This piece joins a drone's folding arm to its hub; 200 are needed a year, for outdoor use. Take x outward from the upright hinge pin, y sideways and z up from the arm's axis, which passes 15.5 mm beside the pin. Two hub plates with inner faces at z = ±21 end at x = −100.5 and hold it with M4 screws at x = −129 and −108, y = ±9, above and below. The arm butts against it at x = −5.5 on a 45.8 mm face with a 40 mm cable opening. The arm's tongue, 12.6 mm high over its bushes plus 0.7 mm for a wave washer, swings 90° toward +y on a 5 × 24 mm pin and must stop there; its outer side lies 5.5 mm from the pin's axis. A union nut with a 48 × 3 mm stub trapezoidal thread pulls the two together; its 50 mm skirt reaches back to x = −25. Inside, a 33.4 mm rubber grommet grips the leads, whose slack needs room. The rotor lifts 72 N at x = 594.

Thread, barrel and cable room are all round, so this is a turned part from 7075 bar, with plate seats, end face and fork milled afterwards.

The barrel is 49.5 mm, just inside the nut's skirt. I hollow it to 46 mm between x = −97 and −26 for the slack. The 1.75 mm wall carries 72 N × 691 mm = 50 N m on 3.0 cm³, which is 16 MPa. Under the thread the bore drops to 41 mm, and at the hub end to 33 mm, where it squeezes the grommet and leaves about 7 mm of metal for each M4 thread. Flats at z = ±21 seat on the plates.

A small fork beside the axis holds the pin in 4.98 mm holes, as a press fit. Its 13.3 mm gap takes tongue and washer. The gap's floor lies level with the end face, so its rim stops the tongue at 90°. The cable opening has a flat toward the hinge, which keeps metal beside the fork.

CAD program (CadQuery, mm):

```python
"""Root."""

import math
import cadquery as cq

PLATE_Z = 21
ROOT_D, ROOT_X, ROOT_FLAT_END, BARREL_END = 49.5, -136, -100, -23.5
ROOT_SCREWS = [(x, y) for x in (-129, -108) for y in (-9, 9)]
ROOT_W, ROOT_FILLET = 36, 8  # between the plates
CABLE_BORE, ROOT_ROOMS = 33, [(46, -97, -26), (41, -26, -12)]  # diameter, start and end of the rooms that take the cable's slack
PIVOT_Y = 15.5
PIVOT_D = 5
PIVOT_L = 24
LUG_R = 5.5
BUTT_X = -LUG_R
TONGUE_W = 11
BUSH_FLANGE = (10, 0.8)
WAVE_GAP = 0.7
BUSH_Z = TONGUE_W / 2 + BUSH_FLANGE[1]
FORK_Z = (-BUSH_Z, BUSH_Z + WAVE_GAP)
WAY_D = 40
WAY_FLAT = 7.5
WAY_FILLET = 5.5
THREAD_D, THREAD_PITCH, THREAD_X, THREAD_END, NECK_D = 48, 3, -20.5, -10.5, 45.2  # a stub trapezoidal thread, which bears grit and locks itself
THREAD_ANGLE = 30
THREAD_TIP = 1.2
THREAD_DEPTH = 1.2
FOLD = 90


def block(xs, ys, zs):
    """A box between two values of each coordinate."""
    return (
        cq.Workplane("XY")
        .box(xs[1] - xs[0], ys[1] - ys[0], zs[1] - zs[0], centered=False)
        .translate((xs[0], ys[0], zs[0]))
    )


def span(width, middle=0):
    return middle - width / 2, middle + width / 2


def turned(profile):
    """Revolves a half section of (diameter, place along the axis)."""
    points = [(h, d / 2) for d, h in profile]
    return cq.Workplane("XZ").polyline(points).close().revolve(360, (0, 0, 0), (1, 0, 0))


def slot_end(fold):
    """Where the floor of the root's fork lies, so that its rim stops the tongue at this angle."""
    a = math.radians(fold)
    return ((NECK_D / 2 - PIVOT_Y) * math.cos(a) - LUG_R) / math.sin(a)


def cable_way(d, depth):
    """A round opening with a flat toward the hinge."""
    return (
        cq.Workplane("YZ", origin=(BUTT_X, 0, 0))
        .circle(d / 2)
        .extrude(-depth)
        .cut(block(span(2 * d), (WAY_FLAT, d), span(2 * d)))
        .faces(">Y")
        .edges("|X")
        .fillet(WAY_FILLET)
    )


def thread_groove(body, crest_d, floor_d, start, turns):
    """Cuts a right-handed groove about X, which passes over the axis at start."""
    flare = THREAD_DEPTH * math.tan(math.radians(THREAD_ANGLE / 2))
    corners = [(floor_d, THREAD_TIP / 2), (crest_d + (crest_d - floor_d) / 4, THREAD_TIP / 2 + 1.25 * flare)]
    section = [(d / 2, s * half) for s in (1, -1) for d, half in corners[::s]]
    helix = cq.Wire.makeHelix(THREAD_PITCH, THREAD_PITCH, crest_d / 2)
    turn = (
        cq.Workplane("XZ")
        .polyline(section)
        .close()
        .sweep(cq.Workplane(obj=helix), isFrenet=True, transition="transformed")
        .val()
    )
    for k in range(turns):
        place = cq.Plane(origin=(start + k * THREAD_PITCH, 0, 0), xDir=(0, 0, 1), normal=(1, 0, 0))
        body = body.cut(cq.Workplane(obj=turn.moved(cq.Location(place))))
    return body


ROOT_FLOOR_D, ROOT_GROOVE = THREAD_D - 2 * THREAD_DEPTH, THREAD_X - 1
THREAD_CHAMFER = (THREAD_D - NECK_D) / 2
ROOT_NOSE = [(NECK_D, LUG_R), (NECK_D, THREAD_END), (THREAD_D, THREAD_END - THREAD_CHAMFER), (THREAD_D, THREAD_X + THREAD_CHAMFER)]
ROOT_SHOULDER = [(THREAD_D, BARREL_END), (ROOT_D, BARREL_END - 0.8)]

root = turned([
    (CABLE_BORE, ROOT_X + 0.5), (CABLE_BORE + 1, ROOT_X), (ROOT_D - 1, ROOT_X), (ROOT_D, ROOT_X + 0.5), *ROOT_SHOULDER[::-1],
    (NECK_D, BARREL_END), (NECK_D, THREAD_X), *ROOT_NOSE[::-1], (0, LUG_R), (0, ROOT_ROOMS[-1][2]),
    *[(d, x) for d, start, end in ROOT_ROOMS[::-1] for x in (end, start)], (CABLE_BORE, ROOT_ROOMS[0][1]),
])
root = thread_groove(root, THREAD_D, ROOT_FLOOR_D, ROOT_GROOVE, 4)

lug = cq.Workplane("XY").center(BUTT_X, PIVOT_Y).slot2D(4 * LUG_R, 2 * LUG_R).extrude(ROOT_D, both=True)
root = root.cut(block((BUTT_X, BUTT_X + ROOT_D), span(ROOT_D), span(2 * ROOT_D)).cut(lug))

sides = (
    cq.Workplane("XY")
    .pushPoints([(ROOT_FLAT_END - 30, s * (ROOT_W / 2 + 10)) for s in (-1, 1)])
    .box(60, 20, 2 * ROOT_D)
    .edges("|Z")
    .fillet(ROOT_FILLET)
)
root = root.cut(sides)

root = root.cut(block((slot_end(FOLD), LUG_R), (0, ROOT_D), FORK_Z))
root = root.cut(cable_way(WAY_D, BUTT_X - ROOT_ROOMS[-1][2]))
for s in (-1, 1):
    root = root.cut(block((BUTT_X, LUG_R), (0, ROOT_D), span(10, s * (PIVOT_L / 2 + 5))))
    root = root.cut(block((ROOT_X, ROOT_FLAT_END), span(ROOT_D), span(10, s * (PLATE_Z + 5))))

root = root.cut(cq.Workplane("XY").pushPoints(ROOT_SCREWS).circle(4 / 2).extrude(PLATE_Z, both=True))
root = root.cut(cq.Workplane("XY").center(0, PIVOT_Y).circle((PIVOT_D - 0.02) / 2).extrude(PIVOT_L / 2, both=True))

result = root
```
